Two of these walls stand on a base plate and hold the bearings of a router's free-running tailstock chuck. Use the chuck's axis as datum.

- The base's top is 232 mm below it; wall and base are welded.
- A bearing cartridge sits on each outer face: flange 156 mm, spigot 100 mm. Four M8 screws on a 130 mm circle, at 0, 90, 180 and 270 degrees, reach 11 mm past the flange.
- A sheet cover wraps over the top and down the sides. It is held by M5 screws into the wall's edges, 30 and 190 mm below the axis.

The two seats must be parallel and their bores in line after welding. With 100 kg of stock, the heavy chuck and a 300 N cut, the front wall carries about 3.1 kN. Make 120 a year.

Strength is no issue: beside the bore and its screw holes, 50 mm of width is left, 12 mm thick, and 3.1 kN over that is about 5 MPa. Accuracy after welding is what shapes the piece.

It is laser-cut from 15 mm S235. After welding, a 158 mm seat is faced 3 mm deep and the 100 mm bore is cut in the same clamping as the other wall's, which brings the two into line. The 12 mm left takes the M8 screws' 11 mm of thread. Two 6.6 mm holes, 65 mm either side and 85 mm below the axis, hold screws that steady the wall meanwhile.

The top is an arch of 83 mm radius about the axis, which leaves a 4 mm rim round the seat and lets the cover be one rolled sheet. The sides run straight down to the base. Each has two M5 holes, 12 mm deep, in the middle of its edge.

The part in build123d (millimetres):

```python
"""Tailstock wall. It lies on its back: y is up, and z runs outward along the chuck's axis from the milled seat."""

import math
from build123d import *

def spaced(pitch, count, middle=0):
    return [middle + pitch * (k - (count - 1) / 2) for k in range(count)]


def grid(xs, ys):
    return [(x, y) for x in xs for y in ys]


def circle(diameter, count, start=0):
    turns = [math.radians(start + 360 * k / count) for k in range(count)]
    return [(diameter / 2 * math.cos(a), diameter / 2 * math.sin(a)) for a in turns]


CLEAR = {5: 5.5, 6: 6.6, 8: 9, 10: 11, 16: 17.5}  # ISO 273, medium
AXIS_Z = 760
ROTARY_TOP = 450
BUSH_H = 60
BASE_T = 18
WALL_T = 15
HEAD_DOWN = AXIS_Z - ROTARY_TOP - BASE_T
TAIL_R = 83
TAIL_DOWN = HEAD_DOWN - BUSH_H
TAIL_COVER_YS = (-30, -190)
CARTRIDGE_D = 156
CARTRIDGE_PILOT = 100
SPOT_FACE = (CARTRIDGE_D + 2, 3)  # a cartridge's seat, milled into the wall after welding
WALL_IN, WALL_TOOLING = WALL_T - SPOT_FACE[1], grid(spaced(130, 2), [-85])  # holes for the screws that steady it meanwhile
CARTRIDGE_SCREWS = circle(130, 4)
X = Vector(1, 0, 0)
LOW, HIGH = (Align.CENTER, Align.CENTER, Align.MIN), (Align.CENTER, Align.CENTER, Align.MAX)


def level(z):
    return Plane.XY.offset(z)


def holes(points, z, d, depth):
    """Holes down from the height z."""
    with Locations(*[(x, y, z) for x, y in points]):
        Cylinder(d / 2, depth, align=HIGH, mode=Mode.SUBTRACT)


def side_holes(points, way, d, depth):
    """Holes from each point along that way."""
    with Locations(*[Plane(p, z_dir=way) for p in points]):
        Cylinder(d / 2, depth, align=LOW, mode=Mode.SUBTRACT)


def wall_holes(half, cover_ys):
    holes([(0, 0)], SPOT_FACE[1], *SPOT_FACE)
    holes([(0, 0)], 0, CARTRIDGE_PILOT, WALL_IN)
    holes(CARTRIDGE_SCREWS, 0, 8, WALL_IN)
    holes(WALL_TOOLING, SPOT_FACE[1], CLEAR[6], WALL_T)
    for side in (-1, 1):
        side_holes([(side * half, y, WALL_T / 2 - WALL_IN) for y in cover_ys], X * -side, 5, 12)


def arch(radius, down, z=0):
    with BuildSketch(level(z)) as sketch:
        Circle(radius)
        Rectangle(2 * radius, down, align=(Align.CENTER, Align.MAX))
    return sketch.sketch


with BuildPart() as wall:
    extrude(arch(TAIL_R, TAIL_DOWN, SPOT_FACE[1]), amount=-WALL_T)
    wall_holes(TAIL_R, TAIL_COVER_YS)

result = wall.part
```
